Welding wire leaves its spool through a coupling in a painted steel flap, 4 mm thick. The wire is live while the robot welds. It runs bare from the spool to the flap's inner face, and leaves the outer face inside a plastic conduit. This part lies on the flap's outer face, under the coupling's collar. It should also cover the flap from there to near its tip, where a loose end of wire could touch.

Datum is the coupling's axis, x toward the flap's tip. The coupling has a 12 mm thread, 18 mm long, an 18 mm collar, and a nut 6 mm thick behind the flap. The flap ends at x 71. Its upper edge lies at least 36 mm above the axis. Its lower edge slopes from y −42 at x −33 to y −12 at the tip. Nothing should stick out past the flap. Hot spatter may land here. 100 a year.

It has to insulate, stand spatter and stay firm under a nut. Phenolic laminate does all three, where a soft plastic would creep or melt. It is routed from 3 mm sheet. A plate under the collar does nothing for the flap's inner face, where the wire runs bare. So a second, equal plate lies there, under the nut. Each flap takes two, which makes 200 a year. With 4 mm of flap and 6 of nut they use 16 of the thread's 18 mm.

The plate is 80 mm long with 5 mm corners. It runs from x −18 to x 62, so it ends 9 mm short of the flap's tip. A plain 80 × 40 mm plate, from y −12 to 28, would leave a strip of 8 to 13 mm bare above it and a wedge of 3 to 26 mm below it, and paint doesn't count as insulation. So the outline follows the flap's edges, 3 mm inside them. The upper edge rises from y 36 at the tip to 41 at x −18. Before rounding, the plate's corners lie at (−18, 38), (62, 33), (62, −11) and (−18, −34).

The collar rests fully on the plate, with 9 mm to spare at the nearest edge. The hole is 12.4 mm, and the coupling alone holds both plates. A turn of about 3° would bring a corner to the flap's edge, so they are held in line while the nut is tightened.

On both faces a rim of 3 mm, the last 9 mm of the tip and the flap behind x −18 stay bare. The brief asks for cover only from the coupling to near the tip.

The model, in CadQuery, is of one plate; the two are alike:

```python
"""Eye plate."""

import cadquery as cq

WIRE_INLET_D = 12
EYE_D = WIRE_INLET_D + 0.4
EYE_PLATE_T = 3
EYE_PLATE_CORNERS = [(57, -7.5), (57, 28.5), (-13, 32.5), (-13, -27.5)]  # circles x, y; the edges round them run 3 mm inside the flap's
EYE_PLATE_CORNER_R = 5

# one on each face of the flap, under the coupling's collar and under its nut
result = (
    cq.Workplane("XY")
    .polyline(EYE_PLATE_CORNERS)
    .close()
    .offset2D(EYE_PLATE_CORNER_R, "arc")
    .extrude(EYE_PLATE_T)
    .faces(">Z")
    .workplane(origin=(0, 0, 0))
    .hole(EYE_D)
)
```
